Job: keep a water sampler from sliding off its drone bracket. All distances are from the side face of the sampler's rail, outward positive.

The bracket's slot is 3.1 mm wide and runs from −4 to −7. The pin slides in a barrel with a 4 mm bore that starts at −3.7. From 17 to 18.5 the barrel has a web with a 2.2 mm hole, which must also end the pull at 3.5 mm. A spring, 3.7 mm outside and 2.7 mm inside, is 13 mm long when fitted and bears on the web's inner face. A knob with an M2 thread from 19 to 23.7 is screwed on from outside, when the pin is already in the barrel.

The slot pushes sideways with up to 40 N. It gets wet. Make 500 a year.

One slim turned piece does it, in 303 stainless, passivated. The tip is 2.9 mm across, 0.1 mm clear of each side of the slot, and ends at −6.5, half a millimetre short of its floor. A 3.9 mm collar from −2.5 to 4 guides it in the bore and carries the spring. The 40 N act about 2.75 mm beyond the collar: 110 N mm on 2.4 mm³ is 46 MPa, which 303 bears easily.

Inside the spring the stem is 2.6 mm. At 13.5 it steps down to 2 mm, and that step meets the web after exactly 3.5 mm. The end is threaded M2 and reaches 22.3, so 3.3 mm of it sits in the knob.

The pin would spin while the knob is tightened. A slot 0.5 mm wide and 0.8 mm deep in the tip takes a screwdriver to hold it.

CAD program (FreeCAD, mm):

```python
"""Lock pin."""

import FreeCAD as App
import Part
from FreeCAD import Vector

LOCK_PULL = 3.5
LOCK_WEB = (17, 18.5)  # in the barrel, between the spring and the knob's shank
LOCK_PIN = [(0, -6.5), (1.05, -6.5), (1.45, -6.1), (1.45, -3), (1.95, -2.5), (1.95, 4), (1.3, 4), (1.3, LOCK_WEB[0] - LOCK_PULL), (1, LOCK_WEB[0] - LOCK_PULL), (1, 22), (0.7, 22.3), (0, 22.3)]
LOCK_PIN_SLOT = (0.5, 0.8)  # in its tip, for the screwdriver that holds it while the knob is tightened: width and depth


def half_section(points):
    corners = [Vector(x, 0, z) for x, z in points]
    return Part.Face(Part.makePolygon(corners + corners[:1]))


pin = half_section(LOCK_PIN).revolve(Vector(0, 0, 0), Vector(0, 0, 1), 360)
width, depth = LOCK_PIN_SLOT
slot = Part.makeBox(10, width, depth, Vector(-5, -width / 2, LOCK_PIN[0][1]))

result = pin.cut(slot)
Part.show(result)
```
